- A robot's head has a sliding window in its sheet cover, through which the operator reaches the needle. This part guides the pane behind the cover.
- Heights count from the lower edge of the closed pane.
- Cover: flat inside over a width of 56.8 mm; opening 45 mm wide, from height 4 to 134.
- Pane: 50 x 139 x 2 mm. It goes in from below, slides up 100 mm and must stop there.
- A plate 40 mm wide and 3 mm thick is fixed behind the pane and moves with it.
- Two foam strips, 15 x 3.5 x 2 mm, must press the pane forward in every position, so that it stays where it is left. Sliding it takes about 5 N.
- Moving parts of the head pass 9 mm behind the cover's inside face.
- Wiped with 70% ethanol; 10 to 40 °C.
- 60 a year.

The pane needs a groove on both sides, a stop above and a free way in from below. That makes a frame open at the bottom, 56.6 x 247 mm, which just fits the flat of the cover and is glued to it. At 60 a year a mould wouldn't pay, so it is printed in PA12 powder.

The cover itself forms the front of the groove. The groove is 50.6 mm wide and 2.4 mm deep, which gives the pane 0.6 and 0.4 mm of play. Side walls are 3 mm wide and the ledges behind the pane 2.3 mm thick. Between the ledges 43 mm is free for the 40 mm plate. The bar across the top starts at 239 mm, where the pane has risen 100 mm.

The foam strips sit in pockets 1.3 mm deep, centred at height 120. The pane covers heights 100 to 139 in every position, so both strips always bear on it. They stand out 0.7 mm, take up the play and stay pressed in by 0.3 mm. The frame is 4.7 mm deep in all.

The model, in FreeCAD:

```python
"""Window guide, lying on its back: heights run along y from the closed pane's lower edge, and z points forward to the cover."""

import FreeCAD as App
import Part
from FreeCAD import Vector

SHEET = 1.5
HEAD_TIP = (176, 32)
WINDOW_TRAVEL = 100
PANE_X = 172.3
PANE_H = 139
PANE_PADS, PANE_PAD, PAD_SEAT = [(side * 23.4, 120) for side in (-1, 1)], (3.5, 15, 2), -1.5  # they press the pane on the cover, so that it stays where it is left


def block(x0, x1, y0, y1, z0, z1):
    return Part.makeBox(x1 - x0, y1 - y0, z1 - z0, Vector(x0, y0, z0))


top, face = PANE_H + WINDOW_TRAVEL, HEAD_TIP[0] - SHEET - PANE_X
part = block(-28.3, 28.3, 0, top + 8, -2.5, face)
part = part.cut(block(-21.5, 21.5, 0, top, -2.5, face))
part = part.cut(block(-25.3, 25.3, 0, top, -0.2, face))
pad_width, pad_length = 3.8, PANE_PAD[1] + 0.4
for x, y in PANE_PADS:
    corner = Vector(x - pad_width / 2, y - pad_length / 2, PAD_SEAT)
    part = part.cut(Part.makeBox(pad_width, pad_length, PANE_PAD[2], corner))

result = part.removeSplitter()
Part.show(result)
```
